A 17 g motor sits in the neck of a small gearbox and must be held against its seat without rattling, yet be quick to fit and to change by hand. Distances are from the wheel axle, back along the motor. The neck is 17.2 mm thick all the way from its end, at 37 mm, to 27 mm; on each of its two faces stands a hook 4 mm wide, 4.5 long and 1.5 high, whose catch face is at 30 mm. The motor measures 15 mm over its flats, and its rear face is at 51 mm, with a boss 9.8 mm across and 2.2 high in the middle. Two 1.2 mm wires cross one flat at 39.5 and 43.5 mm and should not pull on their solder joints. We need 80,000 a year for indoor use.

A U that snaps over both hooks needs no tool or screw. PP stands repeated bending, and it can be moulded as a U with two slides for the windows. The strap is 0.8 mm thick. To pass a hook, a leg bends out 1.5 mm over 20.7 mm, a strain of 1.5 x 0.8 x 1.5 / 20.7² = 0.4%.

The inside of the back is at 50.7 mm, 0.3 short of the motor's rear face, so the strap is pulled tight. The hole for the boss is 10 mm, as wide as the strap itself, so a ring 15 mm across surrounds it. The legs widen to 12.4 mm round their 5.4 x 5.2 mm windows.

Between leg and motor there is just over 1 mm, which pinches the 1.2 mm wires and spares their joints.

The part in build123d (millimetres):

```python
"""Motor strap."""

import math
from build123d import *

DRAFT, FINE_DRAFT = 1, 0.6  # degrees, on moulded walls; on ribs, bores and the gearbox
PLAY = 0.2
BOX_T = 18.8
BOX_BACK = -26
NECK_END, NECK_T = -37, 17.2
HOOK_X = -30
CAN_L = 20
CAP_L = 5
CAP_BOSS_D = 9.8
STRAP_T, STRAP_W, STRAP_END_W, STRAP_RING_D = 0.8, 10, 12.4, 15
STRAP_TIP_X, STRAP_STEP_X, STRAP_STEP_L, STRAP_WINDOW, STRAP_BEND_R = -27, -39.5, 1.5, (5.4, 5.2), 1.5
STRAP_PULL = 0.3  # made so much too short, it holds the motor on its seat
STRAP_BACK = BOX_BACK - CAN_L - CAP_L + STRAP_PULL


def rise(length, degrees=DRAFT):
    return length * math.tan(math.radians(degrees))


def two_flats(diameter, flats):
    with BuildSketch(mode=Mode.PRIVATE) as outline:
        Circle(diameter / 2)
        Rectangle(2 * diameter, flats, mode=Mode.INTERSECT)
    return outline.sketch


def strap_section(grow):
    """The inside of the strap's U, seen along the gearbox's height, made larger by grow."""
    with BuildSketch(mode=Mode.PRIVATE) as section:
        root, tip = [NECK_T / 2 + rise(x - NECK_END, FINE_DRAFT) + grow for x in (STRAP_BACK, STRAP_TIP_X)]
        Polygon((STRAP_BACK - grow, -root), (STRAP_TIP_X, -tip), (STRAP_TIP_X, tip), (STRAP_BACK - grow, root), align=None)
        fillet(section.vertices().group_by(Axis.X)[0], STRAP_BEND_R + grow)
    return section.sketch


with BuildPart() as strap:
    with BuildSketch(Plane.XZ):
        add(strap_section(STRAP_T))
        add(strap_section(0), mode=Mode.SUBTRACT)
    extrude(amount=STRAP_END_W, both=True)
    with BuildSketch():  # the legs widen round their windows
        edge = [(STRAP_BACK - STRAP_T, STRAP_W / 2 - 0.15), (STRAP_STEP_X, STRAP_W / 2), (STRAP_STEP_X + STRAP_STEP_L, STRAP_END_W / 2 - 0.15), (STRAP_TIP_X, STRAP_END_W / 2)]
        Polygon(*[(x, -y) for x, y in edge], *edge[::-1], align=None)
    extrude(amount=BOX_T, both=True, mode=Mode.INTERSECT)
    with BuildSketch(Plane.YZ.offset(STRAP_BACK)):  # ring round the motor's rear boss
        add(two_flats(STRAP_RING_D, STRAP_RING_D - 1.5))
    extrude(amount=-STRAP_T)
    with BuildSketch(Plane.YZ.offset(STRAP_BACK)):
        Circle((CAP_BOSS_D + PLAY) / 2)
    extrude(amount=-STRAP_T, mode=Mode.SUBTRACT)
    with BuildSketch():
        with Locations((HOOK_X - STRAP_WINDOW[0] / 2, 0)):
            RectangleRounded(*STRAP_WINDOW, 0.5)
    extrude(amount=BOX_T, both=True, mode=Mode.SUBTRACT)

result = strap.part
```
